A motor with brake and encoder hangs beside our press cylinder and wants a cover round it. Quantity: one.

The cover is gripped end to end between a collar, whose face is 31 mm from the belt case, and an end cap, which seats at 138 mm. Four M4 tie rods run through it lengthways, on a rectangle of 80.6 x 74.25 mm. They pull the stack together, and nothing else locates the cover. The motor's axis lies 7.5 mm off the rectangle's centre, along its shorter side.

Inside, keep clear the 56.4 mm square motor and its looped leads, which reach 31 mm from the motor's axis. Outside, the end cap's outline is 89 x 83 mm and the cover should not visibly stand out beyond it. It must keep fingers off the wiring in a dry room.

With everything held by tie rods, the cover can be a plain length of tube without a single hole. Stock 6063 box tube, 88.9 x 82.55 mm with a 2 mm wall, just fits inside the end cap's outline. It is sawn to 107 mm, the distance from collar to cap, and needs only deburring and anodising.

The tie rods also centre it. Their axes lie 4.15 mm in from the tube's outside, so a 4 mm rod in each corner clears the walls by 0.15 mm and the tube can shift no further.

Across the short side there is 78.55 mm inside. From the motor's axis to the nearer wall that leaves 39.3 - 7.5 = 31.8 mm, enough for the leads.

The part in CadQuery (millimetres):

```python
"""Press motor cover. It starts at x = 0 on the collar's face, 31 mm from the belt case; the motor's axis is y = z = 0."""

import cadquery as cq

below = 49  # rod axis to mounting face
cover_top = 34
cover = (31, 138)  # where the motor cover starts and ends
tube = (88.9, 82.55)  # its box tube, a stock size
EDGE_R = 3
COVER_WALL = 2

cover_mid = (cover_top - below) / 2


def box_tube(length):
    plane = cq.Workplane("YZ", origin=(0, 0, cover_mid))
    outside = plane.rect(*tube).extrude(length).edges("|X").fillet(EDGE_R)
    inside = (
        plane.rect(*(side - 2 * COVER_WALL for side in tube))
        .extrude(length)
        .edges("|X")
        .fillet(EDGE_R - COVER_WALL)
    )
    return outside.cut(inside)


result = box_tube(cover[1] - cover[0])
```
